- Job: keep a robot joint's wiring off the fast shaft that turns around it.
- Datum: the output face of the joint's reducer, z = 0, on the turning axis. The motor lies toward -z.
- The output has a 31.1 mm bore for its first 12 mm, and four M3 threads, 7 deep, on a 40 mm circle at 45 degrees. The part turns with it.
- Beyond that, a shaft with a 34 mm bore runs to z = -184.5, at up to 4,725 rpm.
- Above the face there is a free space 66 mm across.
- The harness, with a plug passing beside the other leads, needs 24 mm. It slides and twists slowly, and may pull sideways with 50 N at the far end.
- Closed, dry joint.
- 80 a year.

The wall has to fit between a 24 mm harness and a 34 mm shaft. I take 31 mm outside and 28 mm inside. That leaves 1.5 mm to the shaft all round, and 2 mm round the harness.

The tube is held at one end only. With 50 N at the other, 188 mm out, aluminium bends about 0.1 mm. A plastic tube of the same section would bend over 2 mm and touch the shaft. So it is turned from 6061-T6, and hard anodised against the rubbing leads.

It ends at z = -188, 3.5 mm beyond the shaft, so no lead can reach the shaft's edge. The near mouth is flared and the far one rounded, so that plugs and leads don't catch as they are threaded. The harness rubs on the far edge with up to 50 N, so that has a 1 mm radius. A slim flare, 0.6 mm a side over 3 mm, would end in a nearly square edge, which can wear through a lead's jacket. The 1.5 mm wall, with a 0.3 mm chamfer outside, has no room for much more.

A flange 48 mm across and 3 mm thick lies on the output face, with four 3.4 mm holes over the threads.

The part in CadQuery (millimetres):

```python
"""Large cable sleeve."""

import cadquery as cq

CLEAR = {3: 3.4, 4: 4.5, 5: 5.5, 6: 6.6, 8: 9.0, 10: 11.0, 12: 13.5}

REAR_WALL = 9.5
ENCODER_H = 10
SLEEVE_FLANGE = 3
SLEEVE_MOUTH_R = 1  # on the bore's far edge, where the harness rubs

# The drive lies along z with the reducer's output face at z = 0 and the motor below.
length = 70  # of the reducer
stator = (115, 87, 50, 6.5, 2.8, 24)  # diameter, bore, stack, end winding, bare rim, slots
brake = (110, 26, 98, 4, 35)  # diameter, length, bolt circle, thread, screw length
d, bore = 31, 28  # outside, bore

front = 2 - length  # where the motor housing meets the reducer
stack_top = front - 3 - stator[3]
stack_end = stack_top - stator[2]
wall = stack_end - stator[3] - 4
back = wall - REAR_WALL
brake_end = back - brake[1]
shaft_end = brake_end - ENCODER_H - 1
tail = shaft_end - 3.5

# (diameter, height) corners
outside = [(d + 17, SLEEVE_FLANGE), (d + 17, 0), (d, 0), (d, tail + 0.3), (d - 0.6, tail)]
inside = [(bore + 4, SLEEVE_FLANGE), (bore + 1.2, SLEEVE_FLANGE - 0.8), (bore, SLEEVE_FLANGE - 3), (bore, tail)]

sleeve = (
    cq.Workplane("XZ")
    .polyline([(dia / 2, z) for dia, z in outside + inside[::-1]])
    .close()
    .revolve(360, (0, 0), (0, 1))
)
sleeve = sleeve.faces("<Z").edges(cq.selectors.RadiusNthSelector(0)).fillet(SLEEVE_MOUTH_R)
sleeve = (
    sleeve.faces(">Z")
    .workplane(origin=(0, 0, SLEEVE_FLANGE))
    .polarArray((d + 9) / 2, 45, 360, 4)
    .hole(CLEAR[3], SLEEVE_FLANGE)
)

result = sleeve
```
